When a furnace's lid has swung 90° about its column, a rod on the column's foot runs against a rubber buffer. This part holds the buffer off the furnace's shell.

Use the column's axis as datum, with x toward the furnace's axis, which is 1,170 away. The shell's outside radius is 950. The buffer sits on a 60 × 60 steel plate, upright and square to x. The back of that plate is at x = 58, its centre 250 to the side and 1,450 above the pit floor. Plate and shell are of mild steel.

A hard push on the lid's handle arrives as 1.8 kN along x. Fitters will also step on the part: allow 1 kN down at its free end. It is needed 40 times a year.

The push runs straight along the part into the shell, so a flat bar shape is right. At 60 × 20 it sees only 1.5 MPa from 1.8 kN.

The fitter's foot decides the thickness. The part reaches up to 204 from the shell, so 1 kN gives 1,000 × 204 / (60 × 20² / 6) = 51 MPa. A 10 mm plate would see about 200 MPa, too near the limit of S235.

It lies flat, 60 wide like the buffer's plate, which can then be welded across its whole end.

The other end is cut to the shell's 950 radius. Because the part meets the shell off-centre, one edge is about 16 longer than the other. Profile-cutting gives that curve for nothing, and the weld gap stays even.

CAD program (CadQuery, mm):

```python
"""Swing stop.

The column's axis is at x = 0, y = -250; z = 0 is the part's underside, 1,440 above the pit floor.
"""

import cadquery as cq

SHELL_R = 950
COLUMN_X = -1170
ROD_REACH = 250
ROD_D = 32
SWING_STOP_W = 60
SWING_STOP_T = 20
BUFFER_H = 30
BUFFER_PLATE_T = 12
BUFFER_X = ROD_D / 2 + BUFFER_H

x0 = BUFFER_X + BUFFER_PLATE_T
x1 = -COLUMN_X / 2

shell = (
    cq.Workplane("XY")
    .center(-COLUMN_X, -ROD_REACH)
    .circle(SHELL_R)
    .extrude(SWING_STOP_T)
)

result = (
    cq.Workplane("XY")
    .box(x1 - x0, SWING_STOP_W, SWING_STOP_T, centered=(False, True, False))
    .translate((x0, 0, 0))
    .cut(shell)
)
```
